A drone's flight battery, up to 250 g, is strapped onto this plate, which stands above the airframe. In hard turns the pack pulls with 10 N.

From the plate's centre, x forward and y left, four M3 threads wait in the airframe at (±21, ±19.5). A round spacer, 6.5 mm across and 2 mm high, stands on each. The strap is 20 mm wide and 1.2 thick. Some builders run it across, under the plate between the spacers; others want it lengthwise, threaded through the plate. An action camera's base begins at x 29.7, at the same height, so stay behind it.

The pack's wrapping is thin, and its leads rub on whatever lies under it: nothing may stand above the top face, and the plate shouldn't conduct. The screws are countersunk M3 with a small head, 5.7 mm across, and are tightened to 0.3 N m. Plan for 3,000 a year.

An insulating plate under a thin-skinned pack suggests phenolic laminate. I use 2 mm sheet, drilled, countersunk and routed from the top in one set-up.

Bending is worst beside the 15 mm window, where 33 − 15 = 18 mm is left. With 10 N in the middle of the 42 mm between the screws, the stress is (10 × 42 / 4) / (18 × 2² / 6), about 9 MPa, which is low for this laminate.

The body is 33 mm wide, so a strap run across wraps it closely. Four ears reach out to the screws and bring the plate to 56 × 48 mm. Three slots of 21.5 × 3 mm take the strap lengthwise.

Countersinks 5.7 mm wide keep the screw heads flush. The ears stand 4.5 mm round their screws, which leaves only 1.65 mm of rim beside each countersink. That is the reason to respect the 0.3 N m.

The model, in OpenSCAD:

```openscad
// Battery plate.

$fn = 96;
eps = 0.01;

CLEAR_M3 = 3.2;
SINK_M3 = 5.7;
BATTERY_NUTS = [for (sx = [1, -1], sy = [1, -1]) [sx * 21, sy * 19.5]];
WINDOW = 15;
WINDOW_R = 2;
STRAP_SLOT_L = 21.5;
TRAY_T = 2;
TRAY_HALF = 16.5;
TRAY = [[18.5, 10.6, 3], [27.4, 19.5, 4.5], [21, 25.9, 4.5], [11.6, TRAY_HALF, 3],
        [-11.6, TRAY_HALF, 3], [-21, 25.9, 4.5], [-31, 15.9, 2], [-29.8, 13, 3]];  // the ears stand 4.5 round their screws
TRAY_WINDOW_X = -1;
TRAY_SLOTS = [13, -15.8, -24];
TRAY_SLOT_W = 3;


function unit(v) = v / norm(v);

// The arc of radius r that rounds corner p between its neighbours.
function corner_arc(before, p, after, r) =
    let (
        back = unit(before - p),
        on = unit(after - p),
        half = acos(back * on) / 2,
        middle = unit(back + on),
        centre = p + middle * r / sin(half),
        facing = atan2(-middle.y, -middle.x),
        turn = sign(on.x * back.y - on.y * back.x) * (90 - half),
        steps = ceil((180 - 2 * half) * $fn / 360)
    )
    [for (i = [0 : steps])
        let (a = facing + turn * (2 * i / steps - 1))
        centre + r * [cos(a), sin(a)]];

// A face with straight sides through corners [x, y, radius].
module rounded(corners) {
    n = len(corners);
    points = [for (c = corners) [c.x, c.y]];
    polygon([for (i = [0 : n - 1])
        each corner_arc(points[(i + n - 1) % n], points[i], points[(i + 1) % n], corners[i][2])]);
}

function flipped(corners) = [for (c = corners) [c.x, -c.y, c[2]]];

function reversed(list) = [for (i = [len(list) - 1 : -1 : 0]) list[i]];

// The whole outline of a shape whose left half is given.
function symmetric(half) = concat(half, reversed(flipped(half)));

module slot(length, width) {
    hull()
        for (s = [1, -1])
            translate([0, s * (length - width) / 2])
                circle(d = width);
}

// The window and the strap slots.
module tray_openings(slot_length) {
    translate([TRAY_WINDOW_X, 0])
        offset(r = WINDOW_R)
            square(WINDOW - 2 * WINDOW_R, center = true);
    for (x = TRAY_SLOTS)
        translate([x, 0])
            slot(slot_length, TRAY_SLOT_W);
}

// A through hole with a 90 degree countersink, its top at z = 0.
module countersunk_hole(d, sink_d, depth) {
    sink = (sink_d - d) / 2;
    translate([0, 0, -depth - eps])
        cylinder(d = d, h = depth + 2 * eps);
    translate([0, 0, -sink])
        cylinder(r1 = d / 2, r2 = sink_d / 2 + eps, h = sink + eps);
}


difference() {
    linear_extrude(TRAY_T)
        difference() {
            rounded(symmetric(TRAY));
            tray_openings(STRAP_SLOT_L);
        }
    for (p = BATTERY_NUTS)
        translate([p.x, p.y, TRAY_T])
            countersunk_hole(CLEAR_M3, SINK_M3, TRAY_T);
}
```
